This is the front of a benchtop laboratory instrument: it closes a 1.5 mm sheet-steel box, 340 mm wide and 131 high, whose front edge leans back 13°, and carries the controls on a flat face with the same lean. From the middle of that face's lower edge (right, up) it takes a 100 × 100 × 4 door plate centred at (86, 77) with M3 screws 90 × 88 apart, 9 mm keys at (−30, 33/50/67) and (−30 to −90 by 15, 83), a 3 mm lamp at (−79, 59), a 22 mm switch at (−118, 50) and a display at (−75, 110), with the key board 10 and the display board 11 behind the face. The cover hooks on at two points 200 apart, three M4 screws come up through the floor, spilled stain and weak acid must stay out, a hand can load the door plate with 5 N m, and 80 are made yearly. An M4 screw from the left also ties it to an upright 2 mm partition inside, whose left face lies 16 left of the middle; that screw is 89 above the underside and 91.5 behind the face's lower edge. The box's sides step in by 4 mm between 65 and 81 above the underside.

The face needs pockets, bosses at two depths, hooks and a lip that fits inside folded sheet, all in one piece. At 80 a year a mould for that doesn't pay, so it is printed in PA12 powder and painted. The wall is 3 mm.

A lip 10 mm long slides into the box with 0.7 mm of play, which takes up the folding errors. Two tapered 5 mm pegs hook the cover. Above them a groove 2.3 deep holds a foam cord against spills, and a 6 mm hole in the floor drains any leak.

The door plate lies flush in a 4 mm recess, on a ledge 3 mm thick. The 5 N m puts 5000 / 88 / 2 = 28 N on each upper screw, which the ledge bears easily. Key holes are 10 mm, half a millimetre clear all round. Left open, these rings, the lamp's of 0.4 mm and the joint round the door plate would let a spill that runs down the face in to the electrics. So a clear, flat polyester film, 80 × 70 × 0.125 and centred at (−60, 58), is bonded to the painted face over keys and lamp. It reaches 5 mm past the outermost holes, and has no adhesive over any hole, where it would stick to the keys. For it to lie flat, the key board's designer is asked to shorten keys and lamp, which stand 1.2 and 1 mm proud, by 1.4 and 1.2 mm, to end 0.2 mm under the face. The door plate is bedded all round on its ledge in neutral-cure silicone sealant, which must be cut before the plate comes out again. Screws that are undone in service go into metal inserts, since threads in nylon wear.

The model, in CadQuery:

```python
"""Bezel. +x is the instrument's front, +y its right; x = 0 is the box's rear, y = 0 its middle and z = 0 the bench, 7 under the box."""

from math import acos, atan2, cos, radians, sin, tan
import cadquery as cq

HALF = 170  # half the housing's width
SHEET = 1.5  # chassis and cover
FLOOR_Z = 7
DECK_Z = 138
FLOOR = FLOOR_Z + SHEET
LAP_Z, LAP_SLOPE, LAP_ANGLE, LAP_TOP = 72, 8, 30, 88  # the chassis' sides are joggled up behind the cover's, and shed a spill outward
LAP_HALF, LAP_PLAY = HALF - LAP_SLOPE * sin(radians(LAP_ANGLE)) - SHEET, 1  # the lap's inner face, and the room that bezel and rear wall leave it
EDGE_R = 10  # the cover's long edges
LEAN = 13  # front panel and seam
SEAM_X = 284.5
FACE_X = 366.5  # front panel, at the underside
PANEL_HALF = 159
CHEEK = ((312, DECK_Z), (347, 72), (364.5, FLOOR_Z))  # the curve of the bezel's cheeks
PANEL_R, COVE_R = 4, 5  # the panel's edges, and the cove that blends its sides into the cheeks
BEZEL_WALL, LIP, LIP_GAP, RIB_T = 3, 10, 0.7, 6
PEGS_Y, PEG_Z, PEG_D = (-100, 100), 127, 5
FLANGE_HALF = 158
GASKET, GASKET_Z, GASKET_GROOVE = 4, 132.5, 2.3  # square foam cord, squeezed by a third, keeps spills out of the seam
BEZEL_SCREWS, BEZEL_DRAIN = [(300, y) for y in (-120, 0, 120)], (335, 86)
PLATE = 2  # aluminium sheet inside
WALL_Y = -14
LUG_X, LUG_Z, LUG_W, LUG_H = 275, 96, 12, 12  # the bezel's lug on the partition, screwed from the left over the lap
DISPLAY_AT, WINDOW_L, WINDOW_W, WINDOW_T = (-75, 110), 78, 22, 2
DISPLAY_HOLES = [(u, v) for u in (-37.5, 37.5) for v in (-15.5, 15.5)]  # 16 x 2 module
KEY_D = 9
DARK_KEYS = [(-30, 33 + 17 * k) for k in range(3)]
PALE_KEYS = [(-30 - 15 * k, 83) for k in range(5)]
KEYS = DARK_KEYS + PALE_KEYS
DISPLAY_DEEP, KEYBOARD_DEEP = 11, 10  # behind the panel's face
WIRE_EYE, WIRE_EYE_D = (10, 62, -23), 12  # carries the leads from behind the door plate, and passes their plugs
KEYBOARD_AT = (-58, 57)
KEYBOARD_HOLES = [(x, y) for x in (-38, 38) for y in (-28, 16)]
LAMP_AT, LAMP_D = (-79, 59), 3
STOP_AT = (-118, 50)
CHAMBER_AT = (86, 75)
BASE_L, BASE_Y0, BASE_Y1, BASE_T, BASE_R = 100, -48, 52, 4, 4
BASE_SCREWS = [(x, y) for x in (-45, 45) for y in (-42, 46)]
WIDE = {3: 3.8, 4: 5.2}  # where folded or printed pieces meet
PANEL = cq.Plane((FACE_X, 0, FLOOR_Z), (0, 1, 0), (cos(radians(LEAN)), 0, sin(radians(LEAN))))


def on_panel(x=0, y=0, z=0):
    """A workplane parallel to the front panel, x and y along its face and z out of it."""
    return cq.Workplane(cq.Plane(PANEL.toWorldCoords((x, y, z)), PANEL.xDir, PANEL.zDir))


def outline(points, radii=()):
    """A closed polygon; radii rounds its corners, in order."""
    sketch = cq.Sketch().polygon([*points, points[0]])
    for point, radius in zip(points, radii):
        if radius:
            sketch = sketch.vertices(cq.selectors.NearestToPointSelector((*point, 0))).fillet(radius).reset()
    return sketch


def rounded(length, width, radius):
    """A rectangle with round corners."""
    return cq.Sketch().rect(length, width).vertices().fillet(radius).reset()


def across(sketch, half):
    """A side view, extruded to half on either side of the middle."""
    return cq.Workplane("XZ", origin=(0, half, 0)).placeSketch(sketch).extrude(2 * half)


def seam_x(z):
    """The seam between the sheet metal and the bezel."""
    return SEAM_X + (DECK_Z - EDGE_R - min(max(z, FLOOR_Z + 2 * SHEET), DECK_Z - EDGE_R)) * tan(radians(LEAN))


def seam_band(start, end):
    """Side view of all that lies from start to end ahead of the seam."""
    levels = (0, FLOOR_Z + 2 * SHEET, DECK_Z - EDGE_R, DECK_Z + 5)
    return outline([(seam_x(z) + start, z) for z in levels] + [(seam_x(z) + end, z) for z in levels[::-1]])


def cove(arcs):
    """The blend between the right cheek and the panel, along the arcs of the cheek's crest. It fades where the panel stands out less."""
    crest = cq.Wire.assembleEdges(
        [
            cq.Edge.makeThreePointArc(*sorted((arc.startPoint(), arc.positionAt(0.5), arc.endPoint()), key=lambda p: p.z))
            for arc in sorted(arcs, key=lambda e: e.Center().z)
        ]
    )
    up = cq.Vector(0, 0, 1)
    limits = ((PANEL.origin - PANEL.zDir * PANEL_R, PANEL.zDir), (up * (DECK_Z - PANEL_R), up))  # face and deck
    sections = []
    for percent in [*range(6, 84, 6), *range(84, 100, 2)]:
        at = crest.positionAt(percent / 100)
        plane = cq.Plane(at - cq.Vector(0, EDGE_R, 0) + cq.Vector(0, 0, 0), (0, 1, 0), crest.tangentAt(percent / 100) * -1)
        proud = min(COVE_R - 1, *[(origin - at).dot(normal) / plane.yDir.dot(normal) for origin, normal in limits])
        cheek, edge = cq.Vector(0, -EDGE_R), cq.Vector(PANEL_HALF - PANEL_R - HALF + EDGE_R, proud)  # the middles of the two rounds
        a, b, apart = EDGE_R + COVE_R, PANEL_R + COVE_R, edge - cheek
        angle = atan2(apart.y, apart.x) - acos((a**2 + apart.Length**2 - b**2) / (2 * a * apart.Length))
        middle = cheek + cq.Vector(cos(angle), sin(angle)) * a
        ways = [(p - middle).normalized() for p in (cheek, edge)]
        rim = [middle + w * (COVE_R + 0.1) for w in (ways[0], (ways[0] + ways[1]).normalized(), ways[1])]
        section = cq.Wire.assembleEdges(
            [
                cq.Edge.makeThreePointArc(*rim),
                cq.Edge.makeLine(rim[2], edge),
                cq.Edge.makeLine(edge, cheek),
                cq.Edge.makeLine(cheek, rim[0]),
            ]
        )
        sections.append(section.moved(plane.location))
    return cq.Solid.makeLoft(sections)


def bezel_body(inset):
    """The flat panel between its two curved cheeks, inset from the outside."""
    top, bottom, back, slope = DECK_Z - inset, FLOOR_Z + inset, SEAM_X - 20 - inset, tan(radians(LEAN))
    curve = [(CHEEK[0][0] - inset * 0.6, top), (CHEEK[1][0] - inset * 1.1, CHEEK[1][1]), (CHEEK[2][0] - inset * 1.2, bottom)]
    side = (
        cq.Workplane()
        .moveTo(*curve[2])
        .lineTo(back, bottom)
        .lineTo(back, top)
        .lineTo(*curve[0])
        .threePointArc(curve[1], curve[2])
        .wire()
        .val()
    )
    corner = cq.selectors.NearestToPointSelector((*curve[0], 0))
    cheeks = across(cq.Sketch().face(side).vertices(corner).fillet(16 - inset).reset(), HALF - inset)
    crest = [e.translate(cq.Vector(0, inset - HALF, 0)) for e in cheeks.faces(">Y").edges("%CIRCLE").vals()]
    crest = [e.translate(cq.Vector(0, HALF, 0)) for e in crest]
    cheeks = (
        cheeks.faces("<Y or >Y")
        .edges()
        .filter(lambda e: e.Center().x > back + 1 and e.Center().z > bottom + 1)
        .fillet(EDGE_R - inset)
    )
    face = FACE_X - inset / cos(radians(LEAN))
    corners = [(back, bottom + 1), (face - (inset + 1) * slope, bottom + 1), (face - (top - FLOOR_Z) * slope, top), (back, top)]
    panel = (
        across(outline(corners, (0, 5 - inset, 5 - inset)), PANEL_HALF - inset)
        .faces("<Y or >Y")
        .edges()
        .filter(lambda e: e.Center().x > back + 1)
        .fillet(PANEL_R - inset)
    )
    body = cheeks.union(panel)
    if inset:
        return body
    blend = cove(crest)
    return body.union(blend).union(blend.mirror("XZ"))


# lip, slides into chassis and cover
lip_half, lip_top, lip_r = HALF - SHEET - LIP_GAP, DECK_Z - SHEET - LIP_GAP, EDGE_R - SHEET - LIP_GAP
outer = outline([(-lip_half, FLOOR), (lip_half, FLOOR), (lip_half, lip_top), (-lip_half, lip_top)], (2.5, 2.5, lip_r, lip_r))
side, low, high = lip_half - BEZEL_WALL, FLOOR + BEZEL_WALL, lip_top - BEZEL_WALL
inner = outline([(-side, low), (side, low), (side, high), (-side, high)], (1, 1, 5, 5))
lip = cq.Workplane("YZ").placeSketch(outer).extrude(FACE_X).cut(cq.Workplane("YZ").placeSketch(inner).extrude(FACE_X))
step, levels = LAP_HALF - LAP_PLAY, (LAP_Z - LAP_PLAY, LAP_TOP + LAP_PLAY)  # it steps in behind the chassis' laps
lip = lip.union(
    cq.Workplane(origin=(0, 0, sum(levels) / 2))
    .rarray(1, lip_half + step - BEZEL_WALL, 1, 2)
    .box(2 * FACE_X, lip_half - step + BEZEL_WALL, levels[1] - levels[0] + 2 * BEZEL_WALL)
)
recess = (
    cq.Workplane("XZ", origin=(0, HALF, 0))
    .placeSketch(outline([(seam_x(z), z) for z in levels] + [(0, z) for z in levels[::-1]]))
    .extrude(HALF - step)
)
lip = (
    lip.cut(recess)
    .cut(recess.mirror("XZ"))
    .intersect(across(seam_band(-LIP, 4), HALF))
    .cut(cq.Workplane(origin=(SEAM_X, 0, DECK_Z)).box(40, 2 * FLANGE_HALF + 1, 20))
)

bezel = bezel_body(0).cut(bezel_body(BEZEL_WALL)).cut(across(seam_band(-100, 0), HALF + 1)).union(lip)

# rib with the cover's pegs and the gasket's groove
bezel = bezel.union(
    cq.Workplane(origin=(SEAM_X + RIB_T / 2, 0, DECK_Z - 1)).rect(RIB_T, 2 * FLANGE_HALF + 8).extrude(-(DECK_Z - PEG_Z + 4))
)
peg = (
    cq.Workplane(origin=(SEAM_X, 0, PEG_Z))
    .polyline([(0, 0), (0, PEG_D / 2), (-4.5, PEG_D / 2), (-7, PEG_D / 2 - 1), (-7, 0)])
    .close()
    .revolve(360, (0, 0), (1, 0))
)
for y in PEGS_Y:
    bezel = bezel.union(peg.translate((0, y, 0)))

# lug for the partition
tip, low, high = LUG_X - LUG_H / 2, LUG_Z - LUG_H / 2, LUG_Z + LUG_H / 2
lug = outline(
    [(tip, low), (SEAM_X + 12, low), (SEAM_X + 12, DECK_Z - 1), (SEAM_X, DECK_Z - 1), (SEAM_X, high), (tip, high)],
    (4, 8, 0, 0, 3, 4),
)
bezel = bezel.union(cq.Workplane("XZ", origin=(0, WALL_Y - PLATE, 0)).placeSketch(lug).extrude(LUG_W))
bezel = bezel.cut(cq.Workplane("XZ", origin=(LUG_X, WALL_Y - PLATE, LUG_Z)).circle(WIDE[4] / 2).extrude(LUG_W))
bezel = bezel.cut(cq.Workplane(origin=(SEAM_X, 0, GASKET_Z)).box(2 * GASKET_GROOVE, 2 * FLANGE_HALF, GASKET + 0.4))

# pads on the floor
bezel = bezel.union(
    cq.Workplane(origin=(3.5, 0, FLOOR)).pushPoints(BEZEL_SCREWS).box(19, 14, 10, centered=(True, True, False))
)
bezel = bezel.cut(cq.Workplane(origin=(0, 0, FLOOR)).pushPoints(BEZEL_SCREWS).circle(2.5).extrude(8))

# lets a leak behind the door plate run out below
bezel = bezel.cut(cq.Workplane(origin=(*BEZEL_DRAIN, FLOOR_Z)).circle(3).extrude(2 * BEZEL_WALL))

bezel = bezel.union(
    on_panel(*WIRE_EYE[:2], 1 - BEZEL_WALL).rect(4, WIRE_EYE_D + 6).extrude(-(WIRE_EYE_D / 2 + 1 - WIRE_EYE[2]))
)
bezel = bezel.cut(
    cq.Workplane(cq.Plane(PANEL.toWorldCoords(WIRE_EYE), PANEL.zDir, PANEL.xDir)).circle(WIRE_EYE_D / 2).extrude(2, both=True)
)

# ledge behind the door plate, which is bedded on it in sealant
base_w, base_at = BASE_Y1 - BASE_Y0, (CHAMBER_AT[0], CHAMBER_AT[1] + (BASE_Y0 + BASE_Y1) / 2)
bezel = (
    bezel.union(on_panel(*base_at, -1).rect(BASE_L + 6, base_w + 6).extrude(-(BASE_T + 2)))
    .cut(on_panel(*base_at, -1).box(BASE_L - 18, base_w - 13, 20))
    .cut(on_panel(*base_at, -BASE_T).placeSketch(rounded(BASE_L + 0.8, base_w + 0.8, BASE_R)).extrude(2 * BASE_T))
    .cut(on_panel(*CHAMBER_AT).pushPoints(BASE_SCREWS).circle(WIDE[3] / 2).extrude(-(BASE_T + 3)))
)

deep = BEZEL_WALL + 1
bezel = (
    bezel.cut(on_panel(z=-deep).pushPoints(KEYS).circle(KEY_D / 2 + 0.5).extrude(2 * deep))  # a film bonded to the face covers keys and lamp
    .cut(on_panel(*LAMP_AT, -deep).circle(LAMP_D / 2 + 0.4).extrude(2 * deep))
    .cut(on_panel(*STOP_AT, -deep).circle(11.2).extrude(2 * deep))  # 22 mm panel switch
    .cut(on_panel(*DISPLAY_AT, -deep).placeSketch(rounded(WINDOW_L - 8, WINDOW_W - 6, 1)).extrude(2 * deep))
    .cut(on_panel(*DISPLAY_AT, -WINDOW_T).placeSketch(rounded(WINDOW_L + 0.8, WINDOW_W + 0.8, 2)).extrude(2 * WINDOW_T))
)

for at, holes, deep, boss_r in (
    (DISPLAY_AT, DISPLAY_HOLES, DISPLAY_DEEP, 3.5),
    (KEYBOARD_AT, KEYBOARD_HOLES, KEYBOARD_DEEP, 4),
):
    bezel = bezel.union(on_panel(*at, -deep).pushPoints(holes).circle(boss_r).extrude(deep - BEZEL_WALL + 0.5))
    bezel = bezel.cut(on_panel(*at, -deep).pushPoints(holes).circle(boss_r / 2).extrude(6))

result = bezel
```
